Background: a spraying drone stands on four legs that lean 19° from upright, each between a socket under the hub and a skid. Lengths are taken along the leg from the skid's axis.

- Skid: round, 20 mm outside, crossing the leg's line at 0. The leg stops short of it.
- Lower clamp and a tank bracket higher up: both have round bores of 20 mm.
- Socket: round bore, 20.7 mm at its mouth and 20.1 mm at its shoulder; reaches down to 410 mm; its shoulder stops the leg at 442.6 mm.
- An M4 bolt, parallel to the skid, crosses socket and leg at 421.6 mm.
- Hard landing: 201 N upward at the skid, which is free to slide sideways.
- Mud, crop chemicals, washing.
- 8,000 a year.

The leg leans, so a landing bends it as well as pressing it. With the skid free to slide, the worst section is at the socket's mouth, where the load acts at 410 × sin 19° = 133 mm: 201 N gives 27 N m.

The clamp and the bracket fix the outside at 20 mm, so I look for the wall. A 20 × 1 mm tube has a section modulus of 270 mm³ and sees 99 MPa, under half the yield of 6061-T6. That is enough, and light.

The length is 432 mm. From the socket's shoulder this brings the lower end to 10.6 mm from the skid's axis, 0.6 mm clear of its surface, so the leg seats in the socket and never on the skid.

The one hole, 4.5 mm for the M4 bolt, lies 411 mm from the lower end. It runs parallel to the skid, so it pierces the sides where bending stress is nil. The tube is sawn, drilled in a jig and anodised.

The part in FreeCAD (millimetres):

```python
"""Leg. z runs up the leg from its lower end, which lies 10.6 from the skid's axis; x runs along the skid."""

import FreeCAD as App
import Part
from FreeCAD import Vector
from math import cos, radians

ARM_Z = 488
HUB_BOTTOM = -45
LEG_D = 20
LEG_WALL = 1
LEG_LEAN = 19
PAD_D = 32
SKID_Z = PAD_D / 2
LEG_RUN = (ARM_Z + HUB_BOTTOM - SKID_Z) / cos(radians(LEG_LEAN))
LEG_FROM, LEG_SHORT = 10.6, 9
LEG_BOLT_Z = -30


def rod(a, b, d):
    """A cylinder from a to b."""
    way = Vector(*b) - Vector(*a)
    return Part.makeCylinder(d / 2, way.Length, Vector(*a), way)


def tube(d, wall, length):
    return Part.makeCylinder(d / 2, length).cut(Part.makeCylinder(d / 2 - wall, length))


LEG_L = round(LEG_RUN - LEG_FROM - LEG_SHORT, 1)
LEG_HOLE = LEG_L + LEG_SHORT + LEG_BOLT_Z

leg = tube(LEG_D, LEG_WALL, LEG_L)
leg = leg.cut(rod((-LEG_D, 0, LEG_HOLE), (LEG_D, 0, LEG_HOLE), 4.5))

result = leg
Part.show(result)
```
